This is the nut that holds a drone's propeller, and the nose over its hub. Hire customers undo it in a field with a 1.5 mm hex key and nothing else.

The propeller hub is glass-filled nylon, 13 mm in diameter. An M5 x 0.8 right-hand stud stands 9 mm above the hub's top face; its thread starts 0.2 mm below that face. The rotor turns anticlockwise from above at up to 9,000 rpm and lifts with 6 N. The hub's drive takes the torque, so your part only clamps. It works outdoors and gets knocked when the craft tips over. Quantity: 6,000 a year.

A hex key can turn a round nut if it goes through it as a lever, so a 2 mm cross hole passes the 1.5 mm key, which measures 1.7 mm over its corners. The hole lies 14.8 mm up. The tap drill's point ends at 13.3 mm, which leaves half a millimetre under the hole.

The thread is 10.5 mm deep for 9 mm of stud, so the part clamps on the hub before the stud reaches the end. The drill goes to 12 mm to give the tap room. The base is 16.2 mm across and covers the whole 13 mm hub face, which spreads the clamping force over the nylon.

Above a stepped skirt the outside runs in an arc to a round tip at 18.7 mm, with no sharp point to hurt a hand. All but the cross hole is turned about one axis, which keeps it balanced. 6061-T6 is light and takes a black anodised coat for outdoor use.

The part in build123d (millimetres):

```python
"""Spinner."""

import math
from build123d import *

STUD_D = 5
SPINNER_D, SPINNER_H, SPINNER_TAP, SPINNER_DRILL = 16.2, 18.7, 10.5, 12
TOMMY_D, TOMMY_Z = 2, 14.8  # the cross hole for the hex key that turns it
SPINNER_SKIRT = [(8.1, 1.6), (7, 3), (6.6, 3), (6.6, 3.8), (5.9, 4.2)]  # radius, height
SPINNER_OGIVE = [(4.6, 11), (2, 17.5)]


def spinner_nose():
    """The ogive and the round tip, as two arcs in radius and height."""
    ogive = Edge.make_three_point_arc(SPINNER_SKIRT[-1], *SPINNER_OGIVE)
    r, z = SPINNER_OGIVE[-1]
    rise = SPINNER_H - z
    radius = (r * r + rise * rise) / (2 * rise)
    half = math.asin(r / radius) / 2
    return ogive, Edge.make_three_point_arc((r, z), (radius * math.sin(half), SPINNER_H - radius * (1 - math.cos(half))), (0, SPINNER_H))


core = 4.2 / 2  # tap drill for M5
with BuildPart() as spinner:
    with BuildSketch(Plane.XZ):
        with BuildLine():
            Polyline((0, SPINNER_H), (0, SPINNER_DRILL + core * math.tan(math.radians(31))), (core, SPINNER_DRILL), (core, SPINNER_TAP), (STUD_D / 2, SPINNER_TAP),
                     (STUD_D / 2, 0), (SPINNER_D / 2 - 0.3, 0), (SPINNER_D / 2, 0.3), *SPINNER_SKIRT)
            add(list(spinner_nose()))
        make_face()
    revolve(axis=Axis.Z)
    with Locations(Pos(0, 0, TOMMY_Z) * Rot(0, 90, 0)):
        Cylinder(TOMMY_D / 2, SPINNER_D, mode=Mode.SUBTRACT)

result = spinner.part
```
